A pair of greased gears sits under a case on the side plate of a robot's track frame, and the joint must keep grease in and muddy water out. With the large gear's axis as datum and the pinion's at x −28.6, the case's inside has radius 24.5 round the gear, screw heads on the plate reach radius 17 round the pinion, and the case's flange ends at radius 41 round the gear and 26 round the pinion. Four 4.2 mm standoffs at (17.2, ±24.6) and (−41.4, ±18.3) pass through the flange, and screws that stop on their ends hold it 1 mm from the plate. 200 a year, and the case comes off now and then for service.

With the gap held at 1 mm by the standoffs, new 1.5 mm closed-cell foam is squeezed by a third every time. After months in the joint it no longer springs back fully, so a new gasket goes in whenever the case comes off. Cut from sheet, it needs no tool.

The shape is a pear-shaped ring: two circles about the two axes, joined by straight tangents. Its opening has radius 24.5 round the gear, flush with the case's inside, and 18 round the pinion, which clears the screw heads by 1 mm.

The outside has radius 33.5 and 26, so the ring is 8 to 9 mm wide. Round the gear it stops well short of the flange's edge, since more foam there would only take more force to squeeze.

The standoffs pass through four 4.2 mm holes inside the ring, and so they also locate it during assembly. At least 1.4 mm of foam remains outside each hole and 2.2 mm inside.

The part in FreeCAD (millimetres):

```python
"""Case gasket."""

from math import asin, cos, degrees, radians, sin

import FreeCAD as App
import Part
from FreeCAD import Vector

MODULE = 1
PINION_TEETH = 17
GEAR_TEETH = 40
MESH_PLAY = 0.1  # keeps backlash when the holes that place the two gears stray
GEAR_CENTRES = MODULE * (PINION_TEETH + GEAR_TEETH) / 2 + MESH_PLAY
CASE_HEAD_ROOM = (24.5, 18)
CASE_GASKET = (33.5, 26)
CASE_SCREW_R = (30, 22.3)
CASE_SCREW_ANGLE = 55
GASKET_T = 1.5
STANDOFF_D = 4.2


def polar(r, angle):
    return r * cos(radians(angle)), r * sin(radians(angle))


CASE_SCREWS = [(x + shift, s * y) for shift, (x, y) in ((0, polar(CASE_SCREW_R[0], CASE_SCREW_ANGLE)), (-GEAR_CENTRES, polar(CASE_SCREW_R[1], 180 - CASE_SCREW_ANGLE))) for s in (-1, 1)]


def pear(radii):
    """A circle about the gear and a smaller one about the pinion, joined by their tangents."""
    big, small = radii
    angle = 90 + degrees(asin((big - small) / GEAR_CENTRES))
    (x0, y0), (x1, y1) = polar(big, angle), polar(small, angle)
    x1 -= GEAR_CENTRES
    outline = [
        Part.Arc(Vector(x0, -y0, 0), Vector(big, 0, 0), Vector(x0, y0, 0)),
        Part.LineSegment(Vector(x0, y0, 0), Vector(x1, y1, 0)),
        Part.Arc(Vector(x1, y1, 0), Vector(-small - GEAR_CENTRES, 0, 0), Vector(x1, -y1, 0)),
        Part.LineSegment(Vector(x1, -y1, 0), Vector(x0, -y0, 0)),
    ]
    return Part.Face(Part.Wire([curve.toShape() for curve in outline]))


gasket = pear(CASE_GASKET).extrude(Vector(0, 0, GASKET_T))
for x, y in CASE_SCREWS:
    gasket = gasket.cut(Part.makeCylinder(STANDOFF_D / 2, GASKET_T, Vector(x, y, 0)))
gasket = gasket.cut(pear(CASE_HEAD_ROOM).extrude(Vector(0, 0, GASKET_T)))

result = gasket
Part.show(result)
```
